Needed: the lid and mounting flange of a small gearbox with a 0.54 N m output, 200,000 a year, for indoor use. Datum: centre of the seam with the case below, z up.

- Seam 40 x 20 mm. Four 2 mm tapping screws come up at (±17.7, ±7.7), with tips at z = 5.9.
- It hangs in a 41 x 20.5 mm sheet opening, with the sheet's top face at z = 4.3 and M4 screws on 49.5 x 10 mm.
- Output bearing 6 x 10 x 3 mm at x = 10, underside at z = 10.2, 90 N sideways. The 6 mm shaft passes out above. Its partner bearing is in the case below and must be in line.
- The case offers 1.48 mm holes at (4.3, ±7.9), 2.2 mm deep, one slightly elongated.
- Two 1.5 mm gear pins end at z = 11.4, at x = -1.2 and -10.45. The first pushes sideways with 65 N.
- Gears turn up to z = 9.8. The one on the first pin is 15.2 mm across and has a recess round the pin, 4.2 mm across and 0.8 mm deep. The one on the output is 17.1 mm across, but only up to z = 6.5.
- A 10.3 x 15.3 mm label goes on top.

The lid locates a bearing and two pins as well as closing the box, so I mould it in stiff PA6-GF30 with 1.2 mm walls.

Two 1.4 mm dowels on ribs of the side walls enter the case's holes and put the two output bearings in line. The bearing presses into a seat with six flat crush ribs, under a 0.8 mm lip with a 6.3 mm shaft hole. The gear pins stand in 1.54 mm sockets. The 65 N on the first bears on about 1.75 x 1.5 mm, or 25 MPa.

The ears are 2.5 mm thick, 54.5 mm over all, with slotted 4.3 mm holes and a rib on top. The stall torque puts only 0.54 / 0.0495 = 11 N on each. The 0.6 mm blend beneath them reaches 40.98 mm, only just inside the opening, so the first mouldings must be tried in it.

Screws reach 5.9 mm into 1.7 mm pilots and form their own thread, so no inserts are needed. The mould parts along the seam and steps up to the top of the ears. A 0.2 mm recess keeps the label's edges from being picked up.

The part in build123d (millimetres):

```python
"""Top cover. Heights count from the underside of the whole case, so the seam lies at z = 23.5."""

from collections import namedtuple
from math import radians, tan
from build123d import *

length = 40
width = 20
corner = 1.2
wall = 1.2  # top cover and gear deck
draft = 0.5
shut_off = 3  # where one half of a mould closes on the other
upper_seam = 23.5
inside_corner = 0.4
lead_in = 0.3
edge_break = 0.2
close_play = 0.05
running_gap = 0.1
dowel_d = 1.4  # two dowels beside the output set the top cover, and so the two bearings in line
dowel_length = 2
dowel_x = 4.3
dowel_y = 7.9
screw_x = 17.7
screw_y = 7.7
screw_clear = 2.2
screw_pilot = 1.7
screw_pilot_depth = 8.8
tapping_pitch = 0.6
column_r = 2  # corner columns round the screws
ear_span = 54.5
ear_width = 18.8
ear_corner = 2.5
ear_top = 30.3
ear_thickness = 2.5
ear_root = 0.6
ear_pitch_x = 49.5
ear_pitch_y = 10
ear_hole = 4.3
ear_slot = 2.3
ear_rib_width = 1.3
ear_rib_length = 4.6
ear_rib_flat = 1.3
ear_rib_root = 1.5
ear_rib_tip = 0.5
ear_mark_x = 23.7  # ejector marks under the ears
ear_mark_d = 3.8
ear_mark_depth = 0.1
ear_parting_x = 18.4  # the mould's parting climbs from the seam to the ears here
roof = 35.9
roof_flat = (-3.5, 14.5)
roof_ends = (33.7, 33.1)  # heights at the label end and the output end
panel_top = 36.4
panel_width = 17.5
panel_corner = 0.7
panel_edge = 0.25
roof_edge = 0.35
panel_side_slope = 6
panel_end_slope = 22
label_panel = (-16.3, -3.5)
output_panel = (-2.4, 18.1)
tongue_x = -4.1
tongue_r = 2.8
tongue_blend = 0.8
panel_blend = 1
roof_groove = output_panel[0] - label_panel[1]
label_x = -9.8
label_length = 10.3
label_width = 15.3
label_corner = 0.5
label_margin = 0.15
label_recess = 0.2
boss_d = 12.5
boss_top = 37.5
boss_edge = 0.35
boss_blend = 0.3
shaft_hole = 6.3
Teeth = namedtuple("Teeth", "count module shift tip_d form_d")
third_wheel = Teeth(29, 0.5, -0.49, 15.2, 13.62)
first_face = 1
second_face = 1.7
third_face = 3
output_face = 4.7
gear_gap = 0.3  # between wheels that pass over each other
end_play = 0.2
output_x = 10
middle_x = output_x - 11.2
short_pin_x = middle_x - 9.25
deck_under = 20.5
deck_top = deck_under + wall
first_z = deck_top + gear_gap
second_z = first_z + first_face + gear_gap
third_z = second_z + second_face + gear_gap
third_wheel_z = third_z + output_face + gear_gap
gears_top = third_wheel_z + third_face
third_recess = (4.2, 0.8)  # the roof's socket reaches down into the third gear
pin_d = 1.5
pin_top = 34.9
pin_boss_d = 3.3
pin_slip = 0.04
upper_bearing = (6, 10, 3)  # bore, outside, width: MR106ZZ
bearing_ring = 0.55
seat_ribs = 6
seat_clear = 0.08  # a ribbed seat is this much too wide, and its flat ribs are too tight by the crush
bearing_crush = 0.08
boss_lip = 0.8
upper_bearing_z = boss_top - boss_lip - upper_bearing[2]
UP = (Align.CENTER, Align.CENTER, Align.MIN)
DOWN = (Align.CENTER, Align.CENTER, Align.MAX)
screw_places = [(sx * screw_x, sy * screw_y) for sx in (-1, 1) for sy in (-1, 1)]


def level(z):
    return Plane.XY.offset(z)


def lean(height, angle=draft):
    """How far a drafted face moves over a height."""
    return height * tan(radians(angle))


def ribbed_seat(d, depth, crush, ribs=seat_ribs):
    """The room for a round part, from its mouth on z = 0 upward: a clear bore with flat crush ribs and a lead-in."""
    with BuildPart() as seat:
        with BuildSketch():
            Circle((d + seat_clear) / 2)
            RegularPolygon((d - crush) / 2, ribs, major_radius=False, rotation=180 / ribs, mode=Mode.INTERSECT)
        extrude(amount=depth)
        Cone(d / 2 + lead_in, d / 2 - lead_in, 2 * lead_in, align=UP)
    return seat.part


def corner_blocks(radius):
    """Four blocks that fill the case's corners, each rounded about its screw."""
    side = 4 * radius
    with BuildSketch() as blocks:
        with GridLocations(2 * (screw_x + radius), 2 * (screw_y + radius), 2, 2):
            RectangleRounded(side, side, radius)
    return blocks.sketch


def room_outline(inset, column=column_r, rounding=inside_corner):
    """What lies further in than inset from the case's sides, less the corner columns."""
    half_length, half_width = length / 2 - inset, width / 2 - inset
    with BuildSketch() as room:
        Rectangle(2 * half_length, 2 * half_width)
        add(corner_blocks(column), mode=Mode.SUBTRACT)
        fillet([v for v in room.vertices() if abs(v.X) > half_length - 0.01 or abs(v.Y) > half_width - 0.01], rounding)
    return room.sketch


def drafted_room(side_wall, mouth, end):
    """The room inside a case piece, narrowing from its open side."""
    narrower = lean(abs(end - mouth))
    with BuildPart() as room:
        with BuildSketch(level(mouth)):
            add(room_outline(side_wall))
        with BuildSketch(level(end)):
            add(room_outline(side_wall + narrower, column_r + narrower, inside_corner - narrower))
        loft(ruled=True)
    return room.part


def roof_profile(drop=0.0):
    """The case seen from the side, up to the roof."""
    with BuildSketch(Plane.XZ) as side:
        Polygon((-length / 2, 0), (length / 2, 0), (length / 2, roof_ends[1] - drop), (roof_flat[1] - drop / 3, roof - drop),
                (roof_flat[0], roof - drop), (-length / 2, roof_ends[0] - drop), align=None)
    return side.sketch


def roof_panel(x0, x1, top, inset=0.0):
    """A raised panel of the roof; its sides and the end that faces an ear slope."""
    rise = panel_top - min(roof_ends) + roof_edge
    spread = lean(rise, panel_end_slope)
    with BuildPart() as panel:
        with BuildSketch(level(top - rise)):
            with Locations(((x0 + x1) / 2 + (spread if x1 > 0 else -spread) / 2, 0)):
                RectangleRounded(x1 - x0 + spread + 2 * lean(rise), panel_width - 2 * inset + 2 * lean(rise, panel_side_slope), panel_corner)
        with BuildSketch(level(top)):
            with Locations(((x0 + x1) / 2, 0)):
                RectangleRounded(x1 - x0, panel_width - 2 * inset, panel_corner)
        loft(ruled=True)
        fillet(panel.edges().group_by(Axis.Z)[-1], panel_edge)
    return panel.part


def tongue_outline(radius, edge_x):
    """The round tongue between the roof's panels, blended into a straight edge."""
    with BuildSketch() as tongue:
        with Locations((tongue_x, 0)):
            Circle(radius)
        with Locations((edge_x, 0)):
            Rectangle(2 * radius, 2 * (radius + 2 * tongue_blend), align=(Align.MAX, Align.CENTER))
        fillet([v for v in tongue.vertices() if abs(v.X - edge_x) < 0.01 and abs(v.Y) < radius], tongue_blend)
    return tongue.sketch


def ear_zone():
    """What lies under the ears' top at both ends: the lower half of the mould forms it."""
    with BuildPart() as zone:
        with BuildSketch(Plane.XZ):
            Polygon((ear_parting_x, upper_seam), (ear_span, upper_seam), (ear_span, ear_top),
                    (ear_parting_x + lean(ear_top - upper_seam, shut_off), ear_top), align=None)
            mirror(about=Plane.YZ)
        extrude(amount=ear_span, both=True)
    return zone.part


def top_cover_skin():
    ear_under = ear_top - ear_thickness
    narrower = lean(ear_top - upper_seam)
    with BuildPart() as under_ears:
        add(ear_zone())
        with BuildSketch(level(ear_top)):
            RectangleRounded(length - 2 * narrower, width - 2 * narrower, corner - narrower)
        extrude(amount=upper_seam - ear_top, taper=draft, mode=Mode.SUBTRACT)
    with BuildPart() as panels:
        add(roof_panel(*output_panel, panel_top))
        with BuildSketch(level(roof)):
            add(tongue_outline(tongue_r + roof_groove, output_panel[0] - close_play))
        extrude(amount=panel_top - roof, mode=Mode.SUBTRACT)
        add(roof_panel(*label_panel, panel_top))
        with BuildSketch(level(panel_top)):
            add(tongue_outline(tongue_r, label_panel[1] - panel_edge - close_play))
        extrude(amount=-wall)
    with BuildPart() as skin:
        with BuildSketch(level(upper_seam)):
            RectangleRounded(length, width, corner)
        extrude(amount=panel_top - upper_seam, taper=draft)
        extrude(roof_profile(), amount=width, both=True, mode=Mode.INTERSECT)
        fillet([e for e in skin.edges() if e.center().Z > ear_top and
                (abs(e.center().Y) > width / 2 - corner or abs(e.center().X) > length / 2 - corner)], roof_edge)
        add(under_ears.part, mode=Mode.SUBTRACT)
        add(panels.part)
        # Blend at the foot of the label panel's end
        with BuildSketch(Plane.XZ) as foot:
            add(roof_profile(close_play / 2))
            top_x = label_panel[0] - lean(panel_edge, panel_end_slope) + close_play / 2
            Polygon((top_x, panel_top - panel_edge), (top_x - lean(panel_top - panel_edge - roof_ends[1], panel_end_slope), roof_ends[1]), (top_x, roof_ends[1]), align=None)
            fillet(foot.vertices().filter_by_position(Axis.X, -length / 2 + corner, top_x - 0.01), panel_blend)
            with Locations((top_x, roof)):
                Rectangle(2 * (top_x + length / 2 - corner), 2 * (roof - roof_ends[1]), mode=Mode.INTERSECT)
        extrude(amount=panel_width / 2 - panel_corner / 2, both=True)
        with BuildSketch(level(panel_top)):
            with Locations((label_x, 0)):
                RectangleRounded(label_length + 2 * label_margin, label_width + 2 * label_margin, label_corner)
        extrude(amount=-label_recess, mode=Mode.SUBTRACT)
        # Output boss
        with BuildSketch(level(panel_top)):
            with Locations((output_x, 0)):
                Circle(boss_d / 2)
        extrude(amount=boss_top - panel_top, taper=shut_off)
        fillet(skin.edges(Select.LAST).group_by(Axis.Z)[0], boss_blend)
        fillet(skin.edges().group_by(Axis.Z)[-1], boss_edge)
        # Ears, with a blend under and a rib over each
        with BuildSketch(level(ear_top)):
            RectangleRounded(ear_span, ear_width, ear_corner)
        extrude(amount=-ear_thickness, taper=2 * draft)
        root, end = length / 2 - wall / 2, length / 2 - narrower - close_play
        with BuildSketch(Plane.XZ):
            with Locations((root, ear_under)):
                Rectangle(end + ear_root - root, ear_root, align=(Align.MIN, Align.MAX))
            with Locations((end + ear_root, ear_under - ear_root)):
                Circle(ear_root, mode=Mode.SUBTRACT)
            mirror(about=Plane.YZ)
        extrude(amount=width / 2 - corner, both=True)
        with BuildSketch(Plane.XZ):
            Polygon((root, ear_top), (length / 2 + ear_rib_length, ear_top), (length / 2 + ear_rib_length, ear_top + ear_rib_tip),
                    (length / 2 + ear_rib_flat, ear_top + ear_rib_root), (root, ear_top + ear_rib_root), align=None)
            mirror(about=Plane.YZ)
        extrude(amount=ear_rib_width / 2, both=True)
        with BuildSketch(level(ear_top)):
            with GridLocations(ear_pitch_x, ear_pitch_y, 2, 2):
                Circle(ear_hole / 2)
            with GridLocations(ear_span, ear_pitch_y, 2, 2):
                Rectangle(ear_span - ear_pitch_x, ear_slot)
        extrude(amount=-ear_thickness, mode=Mode.SUBTRACT)
        with Locations((-ear_mark_x, 0, ear_under), (ear_mark_x, 0, ear_under)):
            Cylinder(ear_mark_d / 2, ear_mark_depth, align=UP, mode=Mode.SUBTRACT)
    return skin.part


ceiling = panel_top - label_recess - wall
seat_top = upper_bearing_z + upper_bearing[2]
with BuildPart() as room:
    add(drafted_room(wall, upper_seam, panel_top))
    with BuildPart(mode=Mode.INTERSECT):
        extrude(roof_profile(wall), amount=width, both=True)
        add(roof_panel(label_panel[0] + wall, label_panel[1] - wall, ceiling, wall))
        add(roof_panel(output_panel[0] + 2 * wall, output_panel[1] - wall, ceiling, wall))
with BuildPart() as cover:
    add(top_cover_skin())
    add(room.part, mode=Mode.SUBTRACT)
    # Seat of the upper bearing
    with Locations((output_x, 0, upper_bearing_z)):
        Cylinder(upper_bearing[1] / 2 + wall, roof - upper_bearing_z, align=UP)
        add(ribbed_seat(*upper_bearing[1:], bearing_crush), mode=Mode.SUBTRACT)
    with BuildSketch(Plane.XZ.shift_origin((output_x, 0, 0))):
        Polygon((0, seat_top), (upper_bearing[1] / 2 - bearing_ring, seat_top), (upper_bearing[0] / 2 + bearing_ring, seat_top + end_play),
                (shaft_hole / 2, seat_top + end_play), (shaft_hole / 2, boss_top), (0, boss_top), align=None)
    revolve(axis=Axis((output_x, 0, 0), (0, 0, 1)), mode=Mode.SUBTRACT)
    # Sockets for the gear pins
    for x, mouth in ((middle_x, gears_top - third_recess[1] + end_play), (short_pin_x, gears_top + end_play)):
        with Locations((x, 0, mouth)):
            Cylinder(pin_boss_d / 2, ceiling - mouth, align=UP)
        with Locations(Plane((x, 0, mouth), z_dir=(0, 0, -1))):
            CounterSinkHole((pin_d + pin_slip) / 2, (pin_d + pin_slip) / 2 + lead_in, pin_top + end_play - mouth, 90)
    # Flat on the short pin's socket, which the third wheel passes at the top of its end play
    with Locations((middle_x - third_wheel.tip_d / 2 - gear_gap, 0, ceiling)):
        Box(pin_boss_d / 2, pin_boss_d, ceiling - gears_top, align=(Align.MIN, Align.CENTER, Align.MAX), mode=Mode.SUBTRACT)
    # Dowels, on ribs of the side walls
    with BuildSketch(level(upper_seam)):
        with Locations((dowel_x, 0)):
            with GridLocations(0, 2 * dowel_y + wall / 3, 1, 2):
                SlotCenterToCenter(wall / 3, dowel_d + 2 * running_gap, rotation=90)
    extrude(amount=roof - wall / 2 - upper_seam, taper=-draft)
    with Locations((dowel_x, -dowel_y, upper_seam), (dowel_x, dowel_y, upper_seam)):
        Cylinder(dowel_d / 2, dowel_length, align=DOWN)
    chamfer(cover.edges().group_by(Axis.Z)[0], edge_break)
    # Pilot holes for the case screws
    with Locations(*[(x, y, upper_seam) for x, y in screw_places]):
        Cone(screw_pilot / 2 + lean(screw_pilot_depth / 2), screw_pilot / 2 - lean(screw_pilot_depth / 2), screw_pilot_depth, align=UP, mode=Mode.SUBTRACT)
        Cone(screw_clear / 2, screw_pilot / 2, tapping_pitch, align=UP, mode=Mode.SUBTRACT)

result = cover.part
```
